A toy robot carries a small drum on its chest. The lid is a separate piece; this is the body below it.

Datum: the centre of the rim; x forward, z up, in mm.

- The chest is a flat upright face at x = -9.9. It ends 4 below the rim, or 7.6 on the 10 wide plate round its socket, and curves away below. It has a hexagonal socket, 4.55 across flats with corners up and down, 3.9 below the rim. A hook can catch 4.7 deep.
- The lid rests on the rim, and its skirt hangs 4.4 down outside it, with an inner radius of 14.3.
- The lid's round peg, 4.5 thick and 6 long, comes down at x = 0.5. Its hook needs a ledge 4.7 deep and a 5.4 bore below.
- A knuckle on the chest, 14 wide, hangs 0.2 above the rim from x = -8.8 to -2.2. The lid is notched round it.
- Feet swing past 21 below the rim.
- The lid is pressed on with up to 12 N, and the drum must come off the chest by hand.
- Yearly need: 100,000.

The skirt sets the radius: 14.2 mm leaves 0.1 mm inside it. The back is cut flat so that the drum sits close to the chest. It has 1° of draft, so it bears only at the rim and at the collar round the peg, and its foot stands 0.25 mm forward of the flat's plane, where the chest has already curved away. The peg's play of 0.05 mm over 4.7 mm lets the drum nod by about 0.6°, or 0.3 mm at its front, which does a toy drum no harm. A depth of 14.6 mm looks like a drum and stays more than 6 mm above the feet.

It is an ABS cup with 1.3 mm walls, moulded open at the top, where the lid and the knuckle hide the inside. A 7.4 mm post rises from the floor to the rim at x = 0.5. It takes the lid's peg, with the ledge 4.7 mm down, and carries the 12 N push straight to the floor.

The chest peg is a hexagon, so the drum can't turn. A slit frees a tongue with a 0.3 mm hook. The hook points sideways and the slit runs upright, along the mould's pull. The parting steps down from the rim to the peg's axis, so the hook lies in it and needs no slide.

The model, in FreeCAD:

```python
"""Drum."""

import math

import FreeCAD as App
import Part
from FreeCAD import Vector


def lean(height, angle=1):
    """What a drafted wall loses over its height."""
    return height * math.tan(math.radians(angle))


RIB_DRAFT = 0.8
PEG, PEG_LENGTH, FIT = 4.5, 6, 0.05  # a fixed peg is round or hexagonal and slides into its socket
SOCKET = PEG + FIT
SLIT = (-0.1, 0.9)  # from and to, off the peg's axis
CATCH, HOOK, HOOK_LAND, HOOK_WIDTH, HOOK_TIP, HOOK_ROOM = 1.3, 0.3, 0.1, 1.4, 4.2, 5.4
BORE_LENGTH = PEG_LENGTH - CATCH
LEAD_IN = 0.3
CHEST = 23.8
DRUM_X = 33.7
DRUM_RADIUS = 14.2
DRUM_HEIGHT = 14.6
DRUM_WALL = 1.3
DRUM_BACK = CHEST - DRUM_X  # the back at the rim, where it meets the chest
DRUM_PEG_DROP, DRUM_POST, DRUM_POST_AT = 3.9, 7.4, 0.5
LID_RADIUS = 15.4


def polygon(points):
    return Part.makePolygon(points + points[:1])


def hexagon(flats, z=0):
    radius = flats / 2 / math.cos(math.radians(30))
    angles = [math.radians(60 * i) for i in range(6)]
    return polygon([Vector(radius * math.cos(a), radius * math.sin(a), z) for a in angles])


def hex_peg(flats, length):
    return Part.Face(hexagon(flats)).extrude(Vector(0, 0, length))


def post(diameter, height):
    """A drafted post that hangs from z = 0 and has that diameter at its tip."""
    return Part.makeCone(diameter / 2, diameter / 2 + lean(height, RIB_DRAFT), height, Vector(0, 0, -height))


def hook_ring(bore):
    """The profile of a hook, all round a peg that hangs from z = 0; its back meets the socket's end at that depth."""
    radius = SOCKET / 2
    points = [
        (0, HOOK),
        (0, -CATCH),
        (HOOK_TIP / 2, -CATCH),
        (radius + HOOK, -HOOK - HOOK_LAND),
        (radius + HOOK, -HOOK),
        (radius - HOOK, HOOK),
    ]
    profile = Part.Face(polygon([Vector(x, 0, z - bore) for x, z in points]))
    return profile.revolve(Vector(0, 0, 0), Vector(0, 0, 1), 360)


def hook(bore):
    """The hook on the +y side of that peg."""
    box = Part.makeBox(HOOK_WIDTH, PEG, 2 * PEG_LENGTH, Vector(-HOOK_WIDTH / 2, 0, -2 * PEG_LENGTH))
    return hook_ring(bore).common(box)


def plain_peg(bore):
    """A drafted peg with a tapered tip; it hangs from z = 0."""
    rows = ((0, PEG + 2 * lean(bore, RIB_DRAFT)), (bore, PEG), (bore + CATCH, PEG - 2 * LEAD_IN))
    return Part.makeLoft([hexagon(across, -depth) for depth, across in rows], True, True)


def kit_peg(bore=BORE_LENGTH):
    """The kit's fixed peg, hanging from z = 0: one half is rigid, and the tongue on its +y side carries the hook."""
    length, (near, far) = bore + CATCH, SLIT
    spread = lean(length, RIB_DRAFT)
    points = [(near, 0), (near - spread, -length), (far + spread, -length), (far, 0)]
    slit = Part.Face(polygon([Vector(-PEG, y, z) for y, z in points])).extrude(Vector(2 * PEG, 0, 0))
    root = [e for e in slit.Edges if abs(e.CenterOfMass.x) < 0.01 and e.CenterOfMass.z > -0.01]
    slit = slit.makeFillet((far - near) / 3, root)
    return plain_peg(bore).fuse(hook(bore)).cut(slit)


def kit_socket(bore=BORE_LENGTH, room=0):
    """The cutter for a fixed peg's socket, down from z = 0: a lead-in, the drafted bore, and room for the hook behind it."""
    mouth = SOCKET + 2 * lean(bore - LEAD_IN, RIB_DRAFT)
    lead_in = Part.makeCone(mouth / 2, mouth / 2 + LEAD_IN, LEAD_IN, Vector(0, 0, -LEAD_IN))
    cutters = [Part.makeCone(SOCKET / 2, mouth / 2, bore - LEAD_IN, Vector(0, 0, -bore))]
    if room:
        cutters.append(
            Part.makeCone(HOOK_ROOM / 2 + lean(room, RIB_DRAFT), HOOK_ROOM / 2, room, Vector(0, 0, -bore - room))
        )
    return lead_in.multiFuse(cutters)


def behind_drum(back):
    """The cutter for the drafted flat at the back of the drum."""
    points = [
        (back, 0),
        (-LID_RADIUS, 0),
        (-LID_RADIUS, -DRUM_HEIGHT),
        (back + lean(DRUM_HEIGHT), -DRUM_HEIGHT),
    ]
    profile = Part.Face(polygon([Vector(x, -LID_RADIUS, z) for x, z in points]))
    return profile.extrude(Vector(0, 2 * LID_RADIUS, 0))


def drum_body(inset=0):
    radius, height = DRUM_RADIUS - inset, DRUM_HEIGHT - inset
    body = Part.makeCone(radius - lean(height), radius, height, Vector(0, 0, -height))
    body.rotate(Vector(0, 0, 0), Vector(0, 0, 1), 180)  # the seam goes to the back, where the flat removes it
    body = body.cut(behind_drum(DRUM_BACK + inset))
    bottom = [e for e in body.Edges if e.CenterOfMass.z < -height + 0.01]
    return body.makeFillet((DRUM_WALL - inset / 2) / 2, bottom)


def make_drum():
    """z = 0 is the rim."""
    floor = DRUM_HEIGHT - DRUM_WALL

    # local z points along +x and local x along +z
    at_back = App.Placement(Vector(DRUM_BACK, 0, -DRUM_PEG_DROP), App.Rotation(Vector(1, 0, 1), 180)).toMatrix()
    peg = kit_peg().transformed(at_back)
    pad = hex_peg(HOOK_ROOM, DRUM_WALL / 2).transformed(at_back)
    drum = drum_body().multiFuse([peg, pad])
    drum = drum.cut(drum_body(DRUM_WALL))

    upright = App.Placement(Vector(DRUM_POST_AT, 0, -floor), App.Rotation(Vector(1, 0, 0), 180)).toMatrix()
    drum = drum.fuse(post(DRUM_POST, floor).transformed(upright))
    socket = kit_socket(room=DRUM_HEIGHT - BORE_LENGTH)
    drum = drum.cut(socket.translated(Vector(DRUM_POST_AT, 0, 0)))
    return drum.removeSplitter()


result = make_drum()
Part.show(result)
```
